- Carries a rubber side brush of a pool-type cleaning robot and joins it to the roller's drive, one at the outer end of each of the robot's two rollers. 60,000 a year.
- Datum: floor of the roller's socket, distances outward along the axis.
- Roller: square socket, 10.5 mm, from 0 to 11.9; beyond its floor a 2.8 mm pilot hole on the axis, through 13 mm into the hollow roller. The roller can shift 0.3 mm inward before it meets its own stop.
- Drive gear: square bore, 10.8 mm, from 12.2 to 32.2. Socket and bore both widen outward by 0.55° a side.
- Fixed cover: outer face at 32.5; it must not be touched.
- Brush: rubber, 24 mm across its own hub, from 34.5 to 53.5. It must neither turn nor creep off, yet come off for replacement.
- Torque: 0.24 N m if the brush jams. Sandy, chlorinated water.

One piece does three jobs: it takes torque from the gear, passes it to the roller and holds the brush.

A square shaft, 10.3 mm at its tip, runs through the gear into the socket with 0.2 to 0.3 mm of play. It widens outward at the same angle as the bores, so the play stays even and the mould releases. A well down its middle leaves walls of about 1.6 mm; at 0.24 N m the shear is near 1 MPa. At the bottom, 3 mm of floor takes the head of a 3.5 x 13 screw, which reaches 10 mm into the roller.

Outside, a flange 0.9 mm thick passes the cover with 0.6 mm to spare, and still with 0.3 mm when the roller has shifted fully inward. At 1.2 mm the roller's 0.3 mm of end play would use up the whole gap, and the flange could rub on the cover. Behind the flange stands a hollow cup, 20.2 mm across, with four keys for the torque and a groove 3.2 mm wide for a lip in the rubber.

Acetal slides wet and bears the screw. The mould parts at the flange, and two slides form the groove.

The part in CadQuery (millimetres):

```python
"""Brush hub. The side brush's rigid cup, with a square shaft through the roller gear into the roller.

z runs outward along the axis; the floor of the roller's socket, the brief's datum, lies at z = 64.
"""

import math
import cadquery as cq

DRAFT = 0.7
BIG_CLEAR = 3.9
BIG_WELL = 7.4

SQUARE = 10.5
BRUSH_Y = (98.5, 127.5)
BRUSH_HUB_R = 12
BRUSH_HUB_END = 117.5
SHAFT_END = 64
BRUSH_GROOVE = (8.9, 101.2)  # radius and end of the hub's groove, in which the brush's inner lip catches


def slope(angle):
    return math.tan(math.radians(angle))


def turned(points):
    """A section in (radius, z) turned about z."""
    return cq.Workplane("XZ").polyline(points).close().revolve(360, (0, 0, 0), (0, 1, 0))


def square(side):
    return cq.Sketch().rect(side, side).vertices().fillet(1.5)


root = BRUSH_Y[0] - 0.5
top = BRUSH_HUB_END - 1.5
groove_r, groove_end = BRUSH_GROOVE


def hub_body():
    body = turned([
        (0, root - 0.9),
        (BRUSH_HUB_R, root - 0.9),  # flange; clears the side cover by 0.3 with the roller fully in
        (BRUSH_HUB_R, root),
        (groove_r, root),
        (groove_r, groove_end),
        (20.2 / 2 - (groove_end - root) * slope(DRAFT), groove_end),
        (20.2 / 2 - (top - root) * slope(DRAFT), top),
        (0, top),
    ])
    ribs = (
        cq.Workplane("XY", origin=(0, 0, root))
        .polarArray(9.7, 0, 360, 4)
        .rect(2.4, 2.4)
        .extrude(110 - root, taper=DRAFT)
    )
    return body.union(ribs)


shaft = (
    cq.Workplane("XY", origin=(0, 0, SHAFT_END))
    .placeSketch(square(SQUARE - 0.2))
    .extrude(BRUSH_Y[0] - 1 - SHAFT_END, taper=-0.55)
)

# screw hole, well for the screw's head, and cup
well_r = (BIG_WELL - 0.2) / 2
well_z = SHAFT_END + 3
cup_z = BRUSH_Y[0] + 1
bore = turned([
    (0, SHAFT_END),
    (BIG_CLEAR / 2, SHAFT_END),
    (BIG_CLEAR / 2, well_z),
    (well_r, well_z),
    (well_r + (cup_z - well_z) * slope(0.55), cup_z),
    (14 / 2, cup_z),
    (14 / 2 + (top - cup_z) * slope(3), top),
    (0, top),
])

result = hub_body().union(shaft).cut(bore)
```
